- Lit window in the rear cover of a mobile robot; it glows green or blue to show the robot's state.
- Cover opening: 244 x 128 mm, corner radius 24. Datum: the opening's centre on the cover's outer face.
- The cover curves across its width with a radius of about 2.2 m and leans 4 degrees. The window must lie flush with it.
- A ledge 3.1 mm behind the outer face carries the window. The ledge's own opening is 234 x 118 mm.
- A board of 160 x 90 mm with LEDs shines from about 30 mm behind; single LEDs shouldn't show.
- A hand may press on it with 100 N. It is wiped daily.
- 170 a year.

The window has to hide separate LEDs and follow a curved cover. Opal acrylic scatters the light, and the 30 mm behind it lets the spots merge.

A flat pane won't do. Over 242 mm the cover's curve is 121² / (2 × 2,200) = 3.3 mm deep, more than the pane's thickness, so its edges or its middle would stand out of line. The sheet is therefore draped hot over a form with the cover's curve, then routed to size.

It measures 242.4 x 126.4 mm with 23.2 mm corners. That leaves 0.8 mm all round for the spread of a formed cover and its routed opening.

At 3 mm thick, with 0.1 mm of glue on the ledge, it comes flush. Its edge laps the ledge by 4.2 mm, so a pressing hand pushes it onto its seat.

CAD program (FreeCAD, mm):

```python
"""Rear light panel, drawn where it sits in the robot: z is up and -y points out of the cover. The centre of the cover's opening, on its outer face, is at (0, -256, 522)."""

import math
import FreeCAD as App
import Part
from FreeCAD import Vector

WALL = 3  # the cover's wall, and the pane's thickness
GAP = 0.8  # all round whatever sits in a formed cover's opening
SIDE_CROWN, REAR_CROWN = 2.5, 4  # degrees at which each crowned side ends
LOWER = ((273, 252, 285, -273, 33, 95), (654, 226, 246, -247, 33, 88))
REAR_PANEL = (522, 244, 128, 24)


def sin(a):
    return math.sin(math.radians(a))


def cos(a):
    return math.cos(math.radians(a))


def tan(a):
    return math.tan(math.radians(a))


def rear_outline(row, inset=0):
    """The crowned rear side, closed by straight sides and a line at y = 0."""
    z, half, front, rear, rf, rr = row
    r = rr - inset
    x = half - inset - r * cos(SIDE_CROWN) + r * sin(REAR_CROWN)
    crest = rear + inset
    y = crest + x * tan(REAR_CROWN / 2)
    left, right = Vector(-x, y, z), Vector(x, y, z)
    back_right, back_left = Vector(x, 0, z), Vector(-x, 0, z)
    return Part.Wire([
        Part.Arc(left, Vector(0, crest, z), right).toShape(),
        Part.LineSegment(right, back_right).toShape(),
        Part.LineSegment(back_right, back_left).toShape(),
        Part.LineSegment(back_left, left).toShape(),
    ])


def lower_form(inset=0):
    return Part.makeLoft([rear_outline(row, inset) for row in LOWER], True, True)


def window(size, y0, y1, grow=0):
    """A rounded opening (centre z, width, height, radius) that runs along y."""
    z, w, h, r = size
    w, h = w + 2 * grow, h + 2 * grow
    prism = Part.makeBox(w, y1 - y0, h, Vector(-w / 2, y0, z - h / 2))
    corners = [e for e in prism.Edges if e.BoundBox.YLength > 1]
    return prism.makeFillet(max(r + grow, 1), corners)


size = REAR_PANEL
y0 = -320
y1 = -200

glass = window(size, y0, y1, -GAP)
glass = glass.common(lower_form())
glass = glass.cut(lower_form(WALL))

result = glass
Part.show(result)
```
